- Opens a hand seamer when the hand relaxes, by spreading its two channel-shaped handles.
- Datum: centre of the handles' rivet, tool shut; X runs rearward, Y to either side.
- It sits on a bush 10 mm in diameter, between ears 9.4 mm apart.
- Each handle is 7.4 mm wide inside. The inside of its back lies at Y 21.7 where X is 48, and has a 6 mm opening across it at X 34.
- A jaw tang, 7 mm wide, fills the middle of each channel: an eye of 4.7 mm radius at X 28, Y 13, whose inner side runs on forward from Y 8.3 to Y 9.5 beside the coil.
- Moment wanted: 0.5 to 1.9 N m when shut, and still at least 0.2 N m with the handles 23.9° further apart.
- Unsealed, used in rain.
- 30,000 a year.

A torsion coil fits the space round the rivet and pushes both handles alike. I choose 2.3 mm spring steel wire and 2.5 turns of 14 mm mean diameter. The coil is then 8.3 mm high between the ears and has a bore of 11.7 mm over the bush.

With the legs counting as 0.7 of a turn, the rate is about 2 N m per radian. Wound up 35° when shut, it gives 1.2 N m; with the handles open 11° is left, or 0.4 N m. The wire sees 32 x 1,217 / (π x 2.3³) = 1,020 MPa. Shutting the tool winds the coil tighter, the right way to load it.

Straight legs would hit the tangs. Each leg is therefore cranked to the middle of its channel, passes inside the tang with 1.35 mm to spare beside the coil and about 2 mm at the eye, and turns outward at a knee at X 32. Its tip bears at X 48, well behind the opening in the back. The wire is phosphated and oiled.

CAD program (CadQuery, mm):

```python
"""Spring, drawn as wound up in the shut tool; let go, its legs stand 35° further apart.

Here the legs run rearward along -Y, with X to either side; sizes named _X and _Y keep the brief's axes.
"""

from math import radians, tan
import cadquery as cq

SHEET = 1.5
TOE_IN = 1.5  # degrees that each handle leans toward the other, so that one hand spans the open grips
BACK_Y = 24.5
WIRE = 2.3
COIL_R = 7
TURNS = 2.5
COIL_PITCH = 2.4
CRANK_X, KNEE_X, KNEE_Y, KNEE_R = 6, 32, 4.5, 5  # each leg is cranked to the middle of the channel and passes under the tang
TIP_X = 48  # its tip bears on the flat of the back
TIP_Y = BACK_Y - SHEET - WIRE / 3 - TIP_X * tan(radians(TOE_IN))


def spring_leg(side):
    """The corners of a leg: coil, crank, knee and tip."""
    z = -side * TURNS * COIL_PITCH / 2
    return [(side * COIL_R, 0, z), (side * COIL_R, -CRANK_X, z), (side * KNEE_Y, -KNEE_X, 0), (side * TIP_Y, -TIP_X, 0)]


height = TURNS * COIL_PITCH
helix = cq.Workplane(obj=cq.Wire.makeHelix(COIL_PITCH, COIL_PITCH / 4, COIL_R))
quarter = cq.Workplane("XZ").center(COIL_R, 0).circle(WIRE / 2).sweep(helix, isFrenet=True)

spring = cq.Workplane()
for k in range(round(4 * TURNS)):
    spring = spring.union(
        quarter.rotate((0, 0, 0), (0, 0, 1), 90 * k).translate((0, 0, k * COIL_PITCH / 4 - height / 2))
    )
for side in (-1, 1):
    corners = spring_leg(side)
    leg = cq.Workplane(obj=cq.Wire.makePolygon(corners).fillet(KNEE_R))
    end = cq.Plane(origin=corners[0], xDir=(side, 0, 0), normal=(0, -1, 0))
    spring = spring.union(cq.Workplane(end).circle(WIRE / 2).sweep(leg))

result = spring
```
